- What it does: a large key on top of a robotic mower. A hand hitting it anywhere behind the pivot must stop the machine.
- Datum: centre plane x 0, drive axle y 0 (rearward positive), ground z 0; mm.
- Pivot: two open saddles in the lid at x ±57.5, y −18, 3.6 thick, for a 5 mm journal centred at z 223. The top panel, which covers the ground in front of y −10, closes them from above with ribs that end at z 225.7.
- Switch: plunger at x 0, y 22, 8 across, flat top at z 226, total stroke 3.4. It must never be driven to its end.
- Return springs: 8.5 outside, at x ±34, y 22, standing on the lid at z 216.5, 20.5 long when fitted.
- Rests on the lid for the upper position: x ±52.5, y −36, z 219.
- The carrying frame around it begins at x ±72.5.
- Sun, rain, gloves.
- 40,000 a year.

The key must be easy to hit and must not wreck its switch. It is a shell 142 mm wide with a raised pad, moulded in red ASA, which holds its colour in the sun. The skin is 2.5 mm.

Two arms run forward from it and carry 5 mm trunnions. The mould parts through their middle, so they need no slides. The arms' tails come down on the lid's rests when the springs push the key up. This also lifts the trunnions, and the top panel's ribs keep them in their saddles.

The switch lies 40 mm behind the pivot. Crossed ribs press it there. Their rear end, 3 mm further back, goes deepest, and four degrees of swing move the plunger 43 × tan 4° = 3.0 mm, 0.4 mm short of its 3.4 mm stroke. Two more pairs of crossed ribs, at x ±16, then land on the lid and take the blow.

Pegs under the skin hold the springs in place.

The model, in build123d:

```python
"""Stop key."""

import math
from functools import cache
from build123d import *

SKIN = 2.5
RIB = 1.8
DRAFT = 1.5
CUT = Mode.SUBTRACT
KEEP = Mode.INTERSECT
SIDES = (1, -1)
KEY_Y, KEY_Z, KEY_SWING = -18, 223, 4  # the stop key's pivot
SPINE_Z = 216.5
KEY = [(71, -9.3, 2), (71, 32, 30), (0, 59, 105)]
KEY_TOP = 242
ARM_X, KEY_TAIL, SWITCH_Y, KEY_SPRING_X, KEY_SEAT_Z, KEY_STOP = 52.5, 20, 22, 34, 237, (16, 34)


def tan(degrees):
    return math.tan(math.radians(degrees))


def mirrored(half):
    """The whole of a plan that is given by its +x half."""
    return [*half, *((-c[0], *c[1:]) for c in reversed(half) if c[0])]


def inset_points(points, by):
    """A counter-clockwise polygon with each side moved inward."""
    ways = [(Vector(*b[:2]) - Vector(*a[:2])).normalized() for a, b in zip(points, [*points[1:], points[0]])]
    normals = [Vector(-w.Y, w.X) for w in ways]
    return [Vector(*p[:2]) + (m + n) * (by / (1 + m.dot(n))) for p, m, n in zip(points, [normals[-1], *normals], normals)]


def outline(corners, inset=0.0):
    """A closed wire through corners (u, v, radius), moved inward by inset."""
    if sum(a[0] * b[1] - a[1] * b[0] for a, b in zip(corners, [*corners[1:], corners[0]])) < 0:
        corners = corners[::-1]
    points, edges, ends = inset_points(corners, inset), [], []
    for k, p in enumerate(points):
        a, b = (points[k - 1] - p).normalized(), (points[(k + 1) % len(points)] - p).normalized()
        r = corners[k][2] if len(corners[k]) > 2 else 0
        if r:
            r = max(r - inset * math.copysign(1, b.cross(a).Z), 0.4)
            half = math.radians(a.get_angle(b)) / 2
            run = r / math.tan(half)
            ends.append((p + a * run, p + (a + b).normalized() * (r / math.sin(half) - r), p + b * run))
        else:
            ends.append((p,))
    for here, there in zip(ends, [*ends[1:], ends[0]]):
        if len(here) > 1:
            edges.append(Edge.make_three_point_arc(*here))
        edges.append(Edge.make_line(here[-1], there[0]))
    return Wire(edges)


def stack(corners, *levels):
    """A drafted body: the plan at each of the levels (z, inset)."""
    return Solid.make_loft([Pos(0, 0, z) * outline(corners, inset) for z, inset in levels], ruled=True)


def drafted(corners, root, tip, inset=0.0, draft=DRAFT):
    """The plan at height root, narrowing toward height tip."""
    return stack(corners, (root, inset), (tip, inset + abs(tip - root) * tan(draft)))


def oblong(x, y, w, l, r=0.0):
    return [(x - w / 2, y - l / 2, r), (x + w / 2, y - l / 2, r), (x + w / 2, y + l / 2, r), (x - w / 2, y + l / 2, r)]


def post(x, y, root, tip, d, draft=0.75):
    """A round boss or core pin of diameter d at height root, narrowing toward height tip."""
    base, height = Plane((x, y, root), z_dir=(0, 0, math.copysign(1, tip - root))), abs(tip - root)
    return Solid.make_cone(d / 2, d / 2 - height * tan(draft), height, base) if draft else Solid.make_cylinder(d / 2, height, base)


def rib(a, b, root, tip, t=RIB, draft=0.6):
    """A straight rib from a to b."""
    way = Vector(*b) - Vector(*a)
    return Pos(*a) * Rot(0, 0, math.degrees(math.atan2(way.Y, way.X))) * drafted(oblong(way.length / 2, 0, way.length, t), root, tip, draft=draft)


def slab(z0, z1):
    return Solid.make_box(600, 900, z1 - z0, Plane((-300, -600, z0)))


@cache
def key_body(d):
    crown = Pos(0, 10, KEY_TOP - 900) * Rot(0, 90, 0) * Solid.make_sphere(900 - d)
    pad = drafted([(47, -60, 0), (47, 27, 20), (0, 47, 85), (-47, 27, 20), (-47, -60, 0)], 236 - d, 244 - d, 0.4 * d - 5, 50)
    with BuildPart() as body:
        add(drafted(mirrored(KEY), KEY_Z - 3 - d, 250, d - (3 + d) * tan(6), 6))
        add(crown, mode=KEEP)
        add(pad + slab(200, 238 - d), mode=KEEP)
    return body.part


(x, y), reach = KEY_STOP, 3.5
foot = SPINE_Z + (y + reach - 0.35 - KEY_Y) * tan(KEY_SWING)
with BuildPart() as key:
    add(key_body(0) - key_body(SKIN))
    add(slab(200, KEY_Z), mode=CUT)
    for s in SIDES:  # arms with trunnions, spring seats and travel stops
        add([drafted(oblong(s * ARM_X, KEY_Y - KEY_TAIL / 2 + 5.3, 3.8, KEY_TAIL + 10.6), KEY_Z, KEY_Z + h) for h in (3.8, -4)])
        add(rib((s * ARM_X, -8.4), (s * ARM_X, 4), 240, KEY_Z - 3.8, 2.4) & (key_body(SKIN / 2) + slab(210, KEY_Z)))
        add(Pos(s * (ARM_X + 3), KEY_Y, KEY_Z) * Rot(0, 90, 0) * post(0, 0, -4.5, 4.5, 5, 0))
        add([post(s * KEY_SPRING_X, SWITCH_Y, 240, KEY_SEAT_Z, 10), post(s * KEY_SPRING_X, SWITCH_Y, KEY_SEAT_Z, KEY_SEAT_Z - 5, 6.4)])
        add(post(s * KEY_SPRING_X, SWITCH_Y, KEY_SEAT_Z - 5, 239, 3.4), mode=CUT)
        add([rib((s * x - dx, y - dy), (s * x + dx, y + dy), 240.3, foot) for dx, dy in ((reach, 0), (0, reach))])
    add([rib((-4, SWITCH_Y), (4, SWITCH_Y), 241, 226), rib((0, SWITCH_Y - 3), (0, SWITCH_Y + 3), 241, 226)])  # presses the switch

result = key.part
```
